Please design the rear cover of a servo motor. It keeps coolant off the optical encoder (IP67) and carries the signal receptacle. The air inside reaches 70 °C.

Stations are mm behind the motor's mounting face; x is right and y up from the shaft axis, seen from the rear. The bracket's flat pad is at 131.2, with a round pilot 56.6 across reaching 133.5. M2.5 threads in the pad are at (32.3, −19.3), (19.3, 32.3), (−32.3, 17.3) and (−19.3, −32.3). The encoder board is 54 across with its back at 149.6; wires fold behind it to about 160.6 and then rise to the receptacle.

The receptacle points up at station 148. It has a 28 mm square flange, M3 screws on a 22.6 square, an 18 mm tail, and solder cups 9 mm below its seat. Its shell must be earthed to the bracket. Both joints have 1 mm rubber gaskets, to be squeezed to 0.8. Nothing may pass station 185. Yearly need: 20,000.

An earthed shell calls for metal, and 20,000 covers a year pay for a die, so this is an A380 die casting. Cup, neck, fins and screw tabs come out in one shot. Only the joint faces and holes are machined, and the paint leaves the contact faces bare.

The cup has a 57 mm mouth over the 56.6 pilot and walls just over 2 mm thick, drafted inside and out. It ends at station 164, with its inner floor at 161.5, behind the folded wires. A neck rises to 47.8 mm above the axis and gives the wires room to reach the receptacle. Its deck is at least 5.5 mm thick, for the M3 threads. Their holes open into the neck and lie outside the gasket, so the four screws must go in with anaerobic thread lock to seal them; dry threads would let coolant in.

At every screw a bare metal stop stands 0.8 mm above the gasket face. The stops set the squeeze and carry the earth. The left screw lies 2 mm out of the pattern, so the cover fits only one way. Twenty-nine fins add outside surface.

The part in CadQuery (millimetres):

```python
"""Encoder cover."""

from math import atan2, cos, degrees, hypot, radians, sin, sqrt, tan
import cadquery as cq

STOCK = 0.5  # on the faces of die castings that are machined
DRAFT = 1.5
GASKET_GAP = 0.8
STOP_R = 2.7
FRAME_HALF = 64.5
COVER_FRONT, COVER_STEP, COVER_FLANGE_BACK, COVER_BACK = 132, 136, 140.5, 164
COVER_PAD = COVER_FRONT - GASKET_GAP
COVER_DRAFT = 1
CUP_R, CUP_BORE, CUP_FLOOR = 30.4, 57, 2.5
COVER_RIM_R = 35.5
COVER_TAB = (37, -24, 17)  # reach, and its two edges
COVER_SCREW_AT = (32.3, -19.3)
COVER_KEY = 2  # the left screw stands this much out of the pattern, so the cover fits one way only
FIN_STEP, FIN_SQUARE, FIN_SHORT_R, FIN_T, FIN_BLEND = 10, 35.8, 33, 2, 1.5
NECK_HALF, NECK_TOP, NECK_BLEND = 15.6, 47, 0.8
NECK_ROOM = (13, 41.5)  # half width and ceiling
WARNING_LABEL_AT = 2.5
LABEL_RECESS, LABEL_RECESS_DEPTH = (21, 29), 0.3
SIGNAL_AT = 148
SIGNAL_BASE = NECK_TOP + GASKET_GAP
SIGNAL = dict(square=28, pitch=22.6, barrel=23, height=16, tail=18, lead=1, gasket=31.2)  # M23 x 1 flange receptacle, 17 pins
M25_CLEAR = 2.9


def turned(point, angle):
    """A point (x, y, and perhaps a corner radius) turned about the origin."""
    c, s = cos(radians(angle)), sin(radians(angle))
    return (point[0] * c - point[1] * s, point[0] * s + point[1] * c, *point[2:])


def around(points, count, start=0):
    return [turned(p, start + 360 * k / count) for k in range(count) for p in points]


def square_of(pitch):
    return around([(pitch / 2, pitch / 2)], 4)


def blend(before, corner, after):
    """Where the radius of a corner starts, its middle, and where it ends."""
    if len(corner) < 3 or not corner[2]:
        return [tuple(corner[:2])]
    at = cq.Vector(*corner[:2])
    u, v = (cq.Vector(*before[:2]) - at).normalized(), (cq.Vector(*after[:2]) - at).normalized()
    half = u.getAngle(v) / 2
    reach = corner[2] / tan(half)
    places = [at + u * reach, at + (u + v).normalized() * (corner[2] * (1 / sin(half) - 1)), at + v * reach]
    return [(p.x, p.y) for p in places]


def level(z):
    return cq.Plane.XY(origin=(0, 0, z))


def outline(points, plane):
    """A closed wire from corners (x, y) or (x, y, radius)."""
    corners = [blend(points[k - 1], p, points[(k + 1) % len(points)]) for k, p in enumerate(points)]
    at = corners[0][-1]
    wire = cq.Workplane(plane).moveTo(*at)
    for corner in corners[1:] + corners[:1]:
        if hypot(corner[0][0] - at[0], corner[0][1] - at[1]) > 1e-6:
            wire = wire.lineTo(*corner[0])
        if len(corner) == 3:
            wire = wire.threePointArc(corner[1], corner[2])
        at = corner[-1]
    return wire.close()


def section(points):
    """A profile from corners (x, z)."""
    return outline(points, cq.Plane.XZ())


def lofted(lower, upper):
    """A solid with straight walls between two outlines."""
    return cq.Workplane(obj=cq.Solid.makeLoft([lower.val(), upper.val()], True))


def stop_corner(screw, reach, grow=0.0):
    """The plan of a stop in the first quadrant: from just inside a screw out to the corner reach."""
    r = STOP_R + grow
    x, y = screw[0] - r, screw[1] - r
    return [(x, reach[1]), (x, y, r), (reach[0], y), reach]


TAB_SCREWS = {a: (COVER_SCREW_AT[0], COVER_SCREW_AT[1] + COVER_KEY * (a == 180)) for a in (0, 90, 180, 270)}  # each on its tab, as if that lay on +x
COVER_SCREWS = [turned(p, a) for a, p in TAB_SCREWS.items()]
SIGNAL_SCREWS = square_of(SIGNAL["pitch"])


def cover_outline(z, inset=0.0):
    """The cover's flange: a round with four tabs in a pinwheel."""
    reach, low, high = COVER_TAB[0] - inset, COVER_TAB[1] + inset, COVER_TAB[2] - inset
    rim = COVER_RIM_R - inset
    start, end = (sqrt(rim ** 2 - low ** 2), low), (sqrt(rim ** 2 - high ** 2), high)
    corners = [blend(start, (reach, low, 1.2), (reach, high)), blend((reach, low), (reach, high, 1.2), end)]
    halfway = (degrees(atan2(end[1], end[0])) + degrees(atan2(start[1], start[0])) + 90) / 2
    wire = cq.Workplane(level(z)).moveTo(*start)
    for angle in (0, 90, 180, 270):
        for corner in corners:
            first, middle, last = [turned(p, angle) for p in corner]
            wire = wire.lineTo(*first).threePointArc(middle, last)
        wire = wire.lineTo(*turned(end, angle)).threePointArc(turned((rim, 0), angle + halfway), turned(start, angle + 90))
    return wire.close()


COVER_PARTING = COVER_FRONT - STOCK
NECK_FACE = cq.Plane(origin=(0, NECK_TOP, SIGNAL_AT), xDir=(1, 0, 0), normal=(0, 1, 0))
SIGNAL_HOLE = SIGNAL["tail"] + 1
FIN_ANGLES = range(130, 411, FIN_STEP)
FIN_LEAN = (COVER_BACK - COVER_FLANGE_BACK) * tan(radians(COVER_DRAFT))


def fin_reach(angle):
    """Five long fins on each side and below end on a square; those between them are short."""
    off = (angle + 45) % 90 - 45
    return FIN_SQUARE / cos(radians(off)) if abs(off) <= 2 * FIN_STEP else FIN_SHORT_R


def finned_outline():
    """The cup with its fins and neck, where it leaves the flange."""
    neck, top = NECK_HALF - 0.1, SIGNAL_BASE + STOCK + 0.4
    foot = sqrt(CUP_R ** 2 - neck ** 2)
    points = [(neck, foot, 0.6), (neck, top, 1.2), (-neck, top, 1.2), (-neck, foot, 0.6)]
    for angle in FIN_ANGLES:
        tip, root = fin_reach(angle), FIN_T / 2 + 0.4
        points += [turned(p, angle) for p in ((CUP_R, -root, 0.8), (tip, -FIN_T / 2, 0.85), (tip, FIN_T / 2, 0.85), (CUP_R, root, 0.8))]
    return points


def back_blend(edge, radius):
    """The corner that a radius takes off the cover's back, where a drafted wall ends at x = edge."""
    foot = (edge + 2 * radius * tan(radians(COVER_DRAFT)), COVER_BACK - 2 * radius)
    return section([(edge - 2 * radius, COVER_BACK), (edge, COVER_BACK, radius), foot, (edge + 1, foot[1]), (edge + 1, COVER_BACK + 1), (edge - 2 * radius, COVER_BACK + 1)])


def tab_stop(angle, reach, grow=0.0):
    """The plan of the stop round the screw of one tab of the cover."""
    x, y = TAB_SCREWS[angle]
    return [turned((p[0], -p[1], *p[2:]), angle) for p in stop_corner((x, -y), reach, grow)]


NECK_STOP = stop_corner(SIGNAL_SCREWS[0], (NECK_HALF + 2, NECK_HALF + 2))
TAB_CORNER = (COVER_TAB[0], -COVER_TAB[1])


def cast_stop(angle, inset, z):
    """The outline of a tab's stop as cast, drawn in by its draft."""
    reach = (TAB_CORNER[0] - inset, TAB_CORNER[1] - inset, 1.2 - inset)
    return outline(tab_stop(angle, reach, STOCK - inset), level(z))


def label_outline(inset, z):
    """The outline of the label's recess, drawn in by its draft."""
    x, y, r = LABEL_RECESS[0] / 2 - inset, LABEL_RECESS[1] / 2 - inset, 1.2 - inset
    low, high = WARNING_LABEL_AT - y, WARNING_LABEL_AT + y
    return outline([(-x, low, r), (x, low, r), (x, high, r), (-x, high, r)], level(z))


def cover_core():
    """The room inside the cup and the neck."""
    half, ceiling = NECK_ROOM
    bore, corner, fillet = CUP_BORE / 2, 2.5, 2
    # the fillet between the bore and the side of the neck's room
    x = half + fillet
    y = sqrt((bore + fillet) ** 2 - x ** 2)
    foot = (x * bore / (bore + fillet), y * bore / (bore + fillet))
    return (
        cq.Workplane(level(COVER_PARTING))
        .moveTo(-foot[0], foot[1])
        .threePointArc((0, -bore), foot)
        .tangentArcPoint((half, y), relative=False)
        .lineTo(half, ceiling - corner)
        .tangentArcPoint((half - corner, ceiling), relative=False)
        .lineTo(corner - half, ceiling)
        .tangentArcPoint((-half, ceiling - corner), relative=False)
        .lineTo(-half, y)
        .tangentArcPoint((-foot[0], foot[1]), relative=False)
        .close()
        .extrude(COVER_BACK - CUP_FLOOR - COVER_PARTING, taper=1.7)
        .faces(">Z").edges().fillet(1)
    )


def cast_encoder_cover():
    neck_top = SIGNAL_BASE + STOCK + 0.6
    neck = [(-NECK_HALF - 0.1, 0), (NECK_HALF + 0.1, 0), (NECK_HALF + 0.1, neck_top, 1.2), (-NECK_HALF - 0.1, neck_top, 1.2)]
    casting = (
        cover_outline(COVER_PARTING).extrude(COVER_STEP - COVER_PARTING, taper=DRAFT)
        .union(cover_outline(COVER_STEP, 0.4).extrude(COVER_FLANGE_BACK - COVER_STEP, taper=DRAFT))
        .union(outline(neck, level(COVER_PARTING)).extrude(COVER_FLANGE_BACK - COVER_PARTING, taper=COVER_DRAFT))
        .union(outline(finned_outline(), level(COVER_FLANGE_BACK)).extrude(COVER_BACK - COVER_FLANGE_BACK, taper=COVER_DRAFT))
    )
    for angle in FIN_ANGLES:
        tip = back_blend(fin_reach(angle) - FIN_LEAN + 0.02, FIN_BLEND).extrude(FIN_T / 2 + 0.2, both=True)
        casting = casting.cut(tip.rotate((0, 0, 0), (0, 0, 1), angle))
    side = back_blend(NECK_HALF - 0.08 - FIN_LEAN, NECK_BLEND).extrude(neck_top - CUP_R + 3).translate((0, neck_top, 0))
    casting = casting.cut(side).cut(side.mirror("YZ"))
    for angle in TAB_SCREWS:
        lower = cast_stop(angle, GASKET_GAP * tan(radians(5)), COVER_PARTING - GASKET_GAP)
        casting = casting.union(lofted(lower, cast_stop(angle, 0, COVER_PARTING)))
    casting = casting.cut(cover_core())
    floor = label_outline(LABEL_RECESS_DEPTH * tan(radians(30)), COVER_BACK - LABEL_RECESS_DEPTH)
    return casting.cut(lofted(floor, label_outline(0, COVER_BACK)))


# what the machined faces leave of the casting
kept = (
    cq.Workplane(origin=(0, -FRAME_HALF, COVER_PAD))
    .box(2 * FRAME_HALF, FRAME_HALF + SIGNAL_BASE, COVER_BACK + 1 - COVER_PAD, centered=(True, False, False))
)
cover = cast_encoder_cover().intersect(kept)

# the flange's face, round the stops
relief = cq.Workplane(level(COVER_PAD)).circle(FRAME_HALF).extrude(GASKET_GAP)
for angle in TAB_SCREWS:
    stop = tab_stop(angle, (TAB_CORNER[0] + 1, TAB_CORNER[1] + 1))
    relief = relief.cut(outline(stop, level(COVER_PAD)).extrude(GASKET_GAP))
cover = cover.cut(relief)

# the neck's face, round the stops
relief = cq.Workplane(NECK_FACE).rect(2 * NECK_HALF + 3, 2 * NECK_HALF + 3).extrude(GASKET_GAP)
for angle in (0, 90, 180, 270):
    relief = relief.cut(outline([turned(p, angle) for p in NECK_STOP], NECK_FACE).extrude(GASKET_GAP))
cover = cover.cut(relief)

cover = cover.cut(
    cq.Workplane(level(COVER_PAD)).pushPoints(COVER_SCREWS).circle(M25_CLEAR / 2).extrude(COVER_FLANGE_BACK - COVER_PAD)
)
cover = cover.cut(
    cq.Workplane(NECK_FACE).workplane(offset=GASKET_GAP)
    .circle(SIGNAL_HOLE / 2)
    .pushPoints(SIGNAL_SCREWS).circle(3 / 2)
    .extrude(NECK_ROOM[1] - SIGNAL_BASE - 3)
)

result = cover
```
